On a four-blade propeller with adjustable pitch, this piece closes the hub's front, limits the blades' travel at feather and carries the spinner. It is also where we trim the balance. Heights are forward of the blade plane.

- Hub: front face at 13 mm, bore 23 mm, corners on a 60 mm circle.
- Four M4 hub bolts on a 27 × 27 mm square, 45° from the blades, clamp it.
- The 22 mm slider inside the bore drives the pitch. At full feather its front face is at 9.03 mm and must go no further. A stalled servo pushes it with 0.8 kN.
- The spinner's inner ring is 60.4 mm in bore, from 13 to 21 mm. Four radial M3 screws in line with the blades, at 17 mm, reach in to 25 mm radius.

Speed 4,860 rpm. Ten a year.

Everything here is round about the shaft, so I turn it from 6061-T6 in one setting, which keeps the spigot and rim concentric, and then drill it. Light alloy keeps the overhung weight down.

- A 22.96 mm spigot centres the cap in the hub's bore. It reaches in to 9.07 mm, so the slider meets solid metal 0.04 mm past full feather, and the 0.8 kN goes to the four bolts.
- The plate is 60 mm across and 8 mm thick, filling the spinner's ring with 0.2 mm to spare all round.
- Bolt holes are 4.5 mm.
- Four M3 threads, 10 mm deep, hold the spinner.
- Between them, turned 22.5°, four M4 threads 14 mm deep take balance screws. A 10 mm set screw weighs about 0.7 g near 24 mm radius, so removing or shortening one shifts the balance by up to 17 g mm.

CAD program (build123d, mm):

```python
"""Hub cap. Its spigot is the feathering stop. The blades are matched to 0.1 g, and four screws in its rim trim the propeller to 5 g mm."""

import math
from build123d import *

BLADES = 4
PITCH_RANGE = (-15, 85)
HUB_D = 60
HUB_H = 26
HUB_BORE = 23
HUB_BOLT = 13.5
CAP_T = 8
TRIM_ANGLE = 22.5
TRIM_M = 4
TRIM_DEPTH = 14
CRANK_R = 6.5
CROSSHEAD_H = 8.1
PITCH_MID = sum(PITCH_RANGE) / 2
PITCH_STROKE = CRANK_R * math.sin(math.radians(PITCH_RANGE[1] - PITCH_MID))
PITCH_STOP = round(PITCH_STROKE + CROSSHEAD_H / 2 + 0.04, 2)
CUT = Mode.SUBTRACT


def rod(a, b, d):
    a, b = Vector(a), Vector(b)
    return Solid.make_cylinder(d / 2, (b - a).length, Plane(a, z_dir=b - a))


def turned(*corners):
    """A piece turned about z from its half outline of (radius, z)."""
    with BuildPart() as part:
        with BuildSketch(Plane.XZ):
            with BuildLine():
                Polyline(*corners, close=True)
            make_face()
        revolve(axis=Axis.Z)
    return part.part


SPIGOT_R, CAP_TOP, CAP_SCREW_Z, CAP_SCREW_DEPTH = HUB_BORE / 2 - 0.02, HUB_H / 2 + CAP_T, HUB_H / 2 + CAP_T / 2, 10

with BuildPart() as part:
    add(turned((0, PITCH_STOP), (SPIGOT_R - 0.5, PITCH_STOP), (SPIGOT_R, PITCH_STOP + 0.5), (SPIGOT_R, HUB_H / 2), (HUB_D / 2, HUB_H / 2), (HUB_D / 2, CAP_TOP - 1), (HUB_D / 2 - 1, CAP_TOP), (0, CAP_TOP)))
    with GridLocations(2 * HUB_BOLT, 2 * HUB_BOLT, 2, 2):
        Hole(4.5 / 2)
    add([Rot(0, 0, 90 * k) * rod((HUB_D / 2 - CAP_SCREW_DEPTH, 0, CAP_SCREW_Z), (HUB_D, 0, CAP_SCREW_Z), 3) for k in range(BLADES)], mode=CUT)
    add([Rot(0, 0, 90 * k + TRIM_ANGLE) * rod((HUB_D / 2 - TRIM_DEPTH, 0, CAP_SCREW_Z), (HUB_D, 0, CAP_SCREW_Z), TRIM_M) for k in range(BLADES)], mode=CUT)

result = part.part
```
